Where a 40 mm cable conduit enters the side of a robot's elbow, this part carries its right-angle fitting and closes the hole round it. The seat on the housing is a flat face 86 mm across, with 90 mm of clear room round it. From its centre: a 46 mm opening, an O-ring of 54 mm bore in a groove of the housing, and four M4 threads on a 74 mm circle, the first at 18°, for screws 12 mm long. The fitting has an M36 × 1.5 thread 8 mm long and a nut 60 mm across, which tightens against the part. The conduit tugs and twists as the elbow swings. Paint mist and water jets strike from outside. The yearly need is 300.

A plain disc is enough, because the O-ring groove is in the housing. It is laser-cut from 6 mm 5052-H32 plate, tapped in the middle and painted.

The thickness gives the fitting four full turns of its M36 × 1.5 thread. The fitting's other 2 mm stand free in the housing's 46 mm opening. Six millimetres also leave the M4 screws 6 mm of thread in the housing.

At 86 mm across, the disc matches its seat and covers the O-ring with room to spare. Four 4.5 mm holes on the 74 mm circle leave nearly 4 mm of metal to the edge. The screw heads clear the fitting's nut by 3.5 mm, so either can be turned with the other in place. The fitting can thus be screwed in on the bench, and plate and fitting go on together. The O-ring doesn't seal the fitting's own thread. That gets a threadlocker fit for plastic and aluminium, which closes the way past it and keeps the conduit's twist from loosening it.

CAD program (CadQuery, mm):

```python
"""Elbow gland plate, drawn where it stands on the elbow: the centre of its seat is at (80, -114, 138), and its outer face looks along -Y.
The screws' 18° are counted from +X toward +Z."""

import cadquery as cq

CLEARANCE = 4.5  # M4
GLAND_THREAD = 36
GLAND_PLATE = 6
ELBOW_GLAND = (80, 138)
ELBOW_GLAND_Y = -114
ELBOW_GLAND_D = 86

result = (
    cq.Workplane("XZ", origin=(ELBOW_GLAND[0], ELBOW_GLAND_Y, ELBOW_GLAND[1]))
    .circle(ELBOW_GLAND_D / 2)
    .circle(GLAND_THREAD / 2)
    .polarArray(74 / 2, 18, 360, 4)
    .circle(CLEARANCE / 2)
    .extrude(GLAND_PLATE)
)
```
